Foam buffers end the lift travel of a palletizing robot and catch its counterweight. Each needs a solid support on the column's flat steel wall.

- The buffer is 50 mm across, with an M8 stud 15 mm long. Its axis runs parallel to the wall, 26 mm off it.
- It takes up to 95 J over 37 mm, along its axis: 2.6 kN on average. Allow 5 kN.
- The buffer's foot must be backed to within 2 mm of its edge.
- A worn buffer is unscrewed by hand.
- Six supports a robot, 720 a year.

A length of 50 mm square S235 bar does this with a saw cut and one thread. The square backs the 50 mm buffer almost fully: the thread sits 1 mm off the bar's centre, which puts the buffer 26 mm from the wall and leaves it 1 mm of air.

The block is 80 mm long in the direction of the blow and is welded to the wall along that length. At 5 kN the 26 mm lever makes 130 N·m, and the section at the wall, 50 × 80 mm, bears 2.4 MPa. A bent bracket would save steel but need more cuts, bends and welds.

The M8 thread is 17 mm deep, so the 15 mm stud seats the buffer before it bottoms.

The model, in build123d:

```python
"""Stop block. Its +y face is welded to the wall."""

from collections import namedtuple
from build123d import *

Buffer = namedtuple("Buffer", "d h stud joules")
LIFT_BUFFER = Buffer(50, 50, 8, 165)  # in pairs; 190 J at 650 mm/s
BUFFER_THREAD = 17
STOP_BLOCK, STOP_EYE = (50, 50, 80), 26  # its buffer stands this far off the wall
PITCH = {4: 0.7, 5: 0.8, 6: 1, 8: 1.25, 10: 1.5, 12: 1.75, 14: 2, 16: 2, 20: 2.5}
STANDING = (Align.CENTER, Align.CENTER, Align.MIN)
HANGING = (Align.CENTER, Align.CENTER, Align.MAX)


def holes(places, d, depth):
    with Locations(*places):
        Cylinder(d / 2, depth, align=HANGING, mode=Mode.SUBTRACT)


def tapped(places, d, depth):
    """Blind threads, drilled three pitches deeper."""
    holes(places, d, depth)
    holes(places, round(d - PITCH[d] + 0.01, 1), depth + 3 * PITCH[d])


STOP_HOLE = Pos(0, STOP_BLOCK[1] / 2 - STOP_EYE, STOP_BLOCK[2])

with BuildPart() as block:
    Box(*STOP_BLOCK, align=STANDING)
    tapped([STOP_HOLE], LIFT_BUFFER.stud, BUFFER_THREAD)

result = block.part
```
